A plastic sensor distributor, 54 x 174 mm and 0.22 kg, has to be fixed upright to the outside of a mist collector's wall. The wall is 3 mm steel with suction and oil behind it, so it must not be pierced. Design the piece between them. Two M4 x 12 screws hold the distributor, 79 above and below its centre, and its feet under the screw heads are 4 thick. Cables plug into its front and pull lightly on it. We need 60 a year.

The screws need thread depth that the wall can't give, so the piece is simply a thick backing with two tapped holes. I saw it from 50 x 10 flat bar in S235, 174 long, and tap it M4 at 79 either side of the middle.

Of each 12 mm screw, 4 is in the distributor's foot and 8 in the bar. That is two diameters of thread, and the tip stops 2 mm short of the wall, so the wall stays whole.

The bar is as long as the distributor and 2 mm narrower on each side, so it disappears behind it. Bar stock already has the width and thickness, which leaves one saw cut and two holes. Short fillet welds down both long sides fix it to the wall, which stays unpierced. It is then powder coated with the cabinet, its threads plugged.

The part in CadQuery (millimetres):

```python
"""Distributor pad."""

import cadquery as cq

SIDES = (-1, 1)
BOX_RAIL_W = 50
BOX_RAIL_T = 10
PAN_SCREW = 4
DISTRIBUTOR_L = 174
DISTRIBUTOR_FIXING = 158
w = BOX_RAIL_W
h = DISTRIBUTOR_L
t = BOX_RAIL_T
holes = [(0, s * DISTRIBUTOR_FIXING / 2) for s in SIDES]

result = (
    cq.Workplane("XY")
    .rect(w, h)
    .pushPoints(holes)
    .circle(PAN_SCREW / 2)
    .extrude(t)
)
```
